Design the plate that carries the couch turntable's bearing in the floor pit. Six a year.

Datum: bearing axis, y toward the drive.
- Bearing outer ring: 900 across, 36 M20 screws on an 850 circle. Its toothed bore leaves 620 open.
- Below the plate: two beams 100 wide along y and two 80 wide along x, forming a square, all centrelines 425 from the axis.
- Drive under the plate, axis at (0, 261): pilot 124, M12 threads in its case at (±72, 189) and (±72, 274). Its 39 mm shaft carries a pinion above the plate.
- Angle sensor, 261 from the axis at -30° from x: pilot 35.9, shaft 16, four M6 screws on a 58 square, its sides along and across that radius.

Technicians must lift drive and sensor out from above with the plate in place. The drive is 330 x 200 in plan, from x = -85 to 245 and from y = 176 to 376. Load: 1160 kg, 8.3 kNm overturning; couch and patient make 735 kg and 7.4 kNm of it, the bearing's inner ring and the frame and floor disc that turn with it the rest. The bearing must sit flat and centred.

The bearing needs a true seat, but the plate is welded to its beams and will move. So I plasma-cut 30 mm S235, 920 square, and mill after welding: a recess 2.5 deep and 900.1 across centres the ring, and the pilot bores are cut in the same set-up, which fixes the gear centres. Four 6.6 mm holes hold the plate for milling.

The plate's edge stops 15 mm short of the wide beams' outer faces, leaving a ledge for the weld. Under the recess 27.5 mm remains for the M20 threads. The worst screw sees only 4 x 8.3/(36 x 0.85) = 1.1 kN.

For service a 350 x 300 window lies inside the ring. A slot 46 wide leads to it from the drive's bore, and one 18 wide from the sensor's. Each unit drops out of its pilot, slides inward with its shaft in the slot, and comes up through the window, the drive with its pinion on. The drive goes 270 inward and then 105 toward -x before it is lifted, as its motor reaches 245 to one side of the shaft and the window only 150; that leaves 10 mm at each end.

The part in CadQuery (millimetres):

```python
"""Turntable deck."""

from math import cos, radians, sin
import cadquery as cq

CLEAR = {3: 3.4, 4: 4.5, 5: 5.5, 6: 6.6, 8: 9, 10: 11, 12: 13.5, 16: 17.5, 20: 22, 24: 25}
MAIN_OD = 900
MAIN_OUTER_BOLTS = (850, 36)
MAIN_MODULE = 6
MAIN_TEETH = 105
MAIN_PINION = 18
MAIN_CENTRES = MAIN_MODULE * (MAIN_TEETH - MAIN_PINION) / 2
SEAT_T = 30
REGISTER, REGISTER_PLAY = 2.5, 0.1  # each ring is centred in a recess that is milled once the frame is welded and stress-relieved
SEAT_FLOOR = SEAT_T - REGISTER
SEAT_INSIDE = (770, 610)
CLAMP_HOLES = (560, 4)  # by them a plate is held for milling
DRIVE_ANGLE, SENSOR_ANGLE = 180, 60
SENSOR_HOLES = 29
SENSOR_PILOT = 36
BOX_HALF, BOX_SCREW, BOX_PILOT = 85, 12, 124  # screwed on from above, inside the ring
DECK = 920
HATCH = (-200, 150, -140, 160, 30)
HATCH_SLOTS = (46, 18)


def pairs(*points):
    """Each point and its mirror image across x = 0."""
    return [(side * x, y) for x, y in points for side in (1, -1)]


def polar(radius, angle):
    return (radius * cos(radians(angle)), radius * sin(radians(angle)))


def bolt_holes(d, circle, count):
    return (
        cq.Workplane("XY", origin=(0, 0, -SEAT_FLOOR))
        .polarArray(circle / 2, 180 / count, 360, count)
        .circle(d / 2)
        .extrude(SEAT_T)
    )


def ring_station(angle):
    """Where a gearbox or an angle sensor sits behind a main ring's seat, in the ring's frame."""
    return cq.Workplane(cq.Plane(
        origin=(*polar(MAIN_CENTRES, angle), -SEAT_FLOOR),
        xDir=(*polar(1, angle - 90), 0),
        normal=(0, 0, 1),
    ))


def hatch_slot(angle, width):
    return ring_station(angle).center(0, -MAIN_CENTRES / 2).rect(width, MAIN_CENTRES).extrude(SEAT_T)


edge = BOX_SCREW + 1
case_holes = pairs((BOX_HALF - edge, edge - BOX_HALF), (BOX_HALF - edge, edge))
sensor_holes = pairs((SENSOR_HOLES, SENSOR_HOLES), (SENSOR_HOLES, -SENSOR_HOLES))

plate = (
    cq.Workplane("XY", origin=(0, 0, -SEAT_FLOOR))
    .rect(DECK, DECK)
    .extrude(SEAT_T)
    .edges("|Z")
    .fillet(20)
)
recess = (
    cq.Workplane("XY")
    .circle((MAIN_OD + REGISTER_PLAY) / 2)
    .circle(SEAT_INSIDE[0] / 2)
    .extrude(REGISTER)
)
plate = (
    plate.cut(recess)
    .cut(bolt_holes(20, *MAIN_OUTER_BOLTS))
    .cut(bolt_holes(CLEAR[6], *CLAMP_HOLES))
    .cut(ring_station(DRIVE_ANGLE).circle((BOX_PILOT + REGISTER_PLAY) / 2).extrude(SEAT_T))
    .cut(ring_station(DRIVE_ANGLE).pushPoints(case_holes).circle(CLEAR[BOX_SCREW] / 2).extrude(SEAT_T))
    .cut(ring_station(SENSOR_ANGLE).circle(SENSOR_PILOT / 2).extrude(SEAT_T))
    .cut(ring_station(SENSOR_ANGLE).pushPoints(sensor_holes).circle(6 / 2).extrude(SEAT_T))
    .cut(hatch_slot(DRIVE_ANGLE, HATCH_SLOTS[0]))
    .cut(hatch_slot(SENSOR_ANGLE, HATCH_SLOTS[1]))
)

x0, x1, y0, y1, radius = HATCH
hatch = (
    cq.Workplane("XY", origin=(0, 0, -SEAT_FLOOR))
    .center((x0 + x1) / 2, (y0 + y1) / 2)
    .rect(x1 - x0, y1 - y0)
    .extrude(SEAT_T)
    .edges("|Z")
    .fillet(radius)
)

result = plate.rotate((0, 0, 0), (0, 0, 1), -90).cut(hatch)
```
